Left wall of a lift-off shroud; splashes occur. y runs back from the machine's front, z up from the bench, in mm.

It stands on a tray wall 12 thick, top z = 43, flush both sides. These polypropylene neighbours get welded to it and reach 3 past its inner face:
- bulkhead, y = 122 to 134, from z = 592
- shelf, y = 131 to 324, z = 598.5 to 610.5
- skirt, y = 60 to 800, to z = 104, upper corners rounded to 5, with hand pockets 110 x 34 at y = 250 and 610, z = 74

The roof's groove takes the top edge up to z = 713. The back panel, y = 848 to 860, also reaches in 3; M5 screws hold it at y = 854, z = 330 and 660. The front edge runs from y = 17.6 at z = 43 to 115.6 at z = 598.5, then upright.

A hatch 336 x 496 x 4, centred at y = 670, z = 370, lies flush. Its six M4 inserts, 5 x 6 long, sit at ±159 and 0, ±239.

Two people lift 17 kg. 200 yearly.

Most neighbours are polypropylene and get welded to this wall, so it is routed from 12 mm sheet of the same.

The inner face gets grooves and rebates 3 mm deep for bulkhead, shelf, skirt and back panel. They hold the parts in place for welding and leave 9 mm of wall. As drawn, the grooves for bulkhead and shelf are 12.0 mm wide and have no play, so sheet that runs a few tenths thick won't go in. They must be routed 0.2 mm wider than the sheet measures. The skirt's groove is drawn exactly as long as the skirt, 740.0 mm, and ends exactly at its top, so it must be routed to clear the skirt by 0.2 mm at both ends and the top. The shelf's groove runs 5 mm past its end, so that the round cutter leaves no corner in the way. The back panel's rebate stays unwelded, with two 5.5 mm screw holes, so that the shroud lifts off.

On the outer face a recess 4 mm deep takes the hatch with 0.5 mm of play all round. The opening inside it is 300 x 460, which leaves a ledge 18.5 mm wide and 8 mm thick, enough for inserts 6 mm long.

Two openings of 110 x 34 lead into the skirt's hand pockets. With four in the shroud each lifts 17 × 9.81 / 4 = 42 N, and their 12 mm corners are kind to fingers.

The model, in OpenSCAD:

```openscad
// Left side panel. The model's x and y are the machine's y and z;
// the inner face lies at the model's z = 0, the outer face at z = -12.

$fn = 96;
eps = 0.01;

SIDES = [-1, 1];

RUN_OUT = 6;
CLEAR_5 = 5.5;
HEIGHT = 722;
DEPTH = 860;
TILT = 10;
AXIS_Y = 54;
AXIS_Z = 376;

// y of the leaning plane at depth d, at height z.
function lean_y(z, d) = AXIS_Y + d / cos(TILT) + (z - AXIS_Z) * tan(TILT);

SHEET = 12;
BACK_Y = DEPTH - SHEET;
ROOF_Z = HEIGHT - SHEET;
PLINTH_H = 43;
CREASE_Z = 598.5;
PANEL_D = 10;
PANEL_BACK_D = PANEL_D + SHEET;
SHROUD_Y = lean_y(CREASE_Z, PANEL_BACK_D);
HOUSED = 3;
DADO_R = 5;
HOUSED_TOP = ROOF_Z + HOUSED;
SKIRT_L = 740;
SKIRT_Y = 430;
SKIRT_TOP = 104;
SIDE_SCREWS = [for (z = [330, 660]) [DEPTH - SHEET / 2, z]];  // y, z
GRIP = [110, 34];
GRIP_R = 12;
GRIPS = [for (s = SIDES) [s * 180, 74]];
HATCH_AT = [670, 370];
HATCH_W = 336;
HATCH_H = 496;
HATCH_T = 4;
HATCH_R = 12;
HATCH_LEDGE = 18;
HATCH_PLAY = 0.5;
HATCH_SCREWS = [for (i = [-1, 0, 1], s = SIDES)
    [s * (HATCH_W - HATCH_LEDGE) / 2, i * (HATCH_H - HATCH_LEDGE) / 2]];
INSERT = 5;
BULKHEAD_Y = 122;
BULKHEAD_Z = 592;
SHELF_L = 190;
PANEL_Z = 651.5;
CHASSIS_H = 82;
CHASSIS_Z = PANEL_Z - CHASSIS_H / 2;

// Each dado: y from, y to, z from, z to
SIDE_DADOS = [
    [BACK_Y, DEPTH + RUN_OUT, PLINTH_H - RUN_OUT, HOUSED_TOP + RUN_OUT],
    [BULKHEAD_Y, BULKHEAD_Y + SHEET, BULKHEAD_Z - DADO_R, HOUSED_TOP + RUN_OUT],
    [SKIRT_Y - SKIRT_L / 2, SKIRT_Y + SKIRT_L / 2, PLINTH_H - RUN_OUT, SKIRT_TOP]
];
SHELF_DADO = [BULKHEAD_Y, BULKHEAD_Y + SHEET + SHELF_L + DADO_R, CHASSIS_Z - SHEET, CHASSIS_Z];

module block(w, h, z0, z1, radius) {
    translate([0, 0, z0])
        linear_extrude(z1 - z0)
            offset(r = radius)
                square([w - 2 * radius, h - 2 * radius], center = true);
}

module dados(boxes) {
    for (b = boxes)
        translate([(b[0] + b[1]) / 2, (b[2] + b[3]) / 2])
            block(b[1] - b[0], b[3] - b[2], -HOUSED, eps, DADO_R);
}

module bore(d, places) {
    for (at = places)
        translate([at[0], at[1], -SHEET - eps])
            cylinder(d = d, h = SHEET + 2 * eps);
}

difference() {
    translate([0, 0, -SHEET])
        linear_extrude(SHEET)
            polygon([
                [lean_y(PLINTH_H, PANEL_BACK_D), PLINTH_H],
                [DEPTH, PLINTH_H],
                [DEPTH, HOUSED_TOP],
                [SHROUD_Y, HOUSED_TOP],
                [SHROUD_Y, CREASE_Z]
            ]);

    dados([each SIDE_DADOS, SHELF_DADO]);
    bore(CLEAR_5, SIDE_SCREWS);

    // Hand grips
    for (at = GRIPS)
        translate([SKIRT_Y + at[0], at[1]])
            block(GRIP[0], GRIP[1], -SHEET - eps, eps, GRIP_R);

    // Hatch: rebate in the outer face, opening and screw inserts
    translate(HATCH_AT) {
        block(HATCH_W + 2 * HATCH_PLAY, HATCH_H + 2 * HATCH_PLAY,
              -SHEET - eps, -SHEET + HATCH_T, HATCH_R + HATCH_PLAY);
        block(HATCH_W - 2 * HATCH_LEDGE, HATCH_H - 2 * HATCH_LEDGE,
              -SHEET - eps, eps, HATCH_R);
        bore(INSERT, HATCH_SCREWS);
    }
}
```
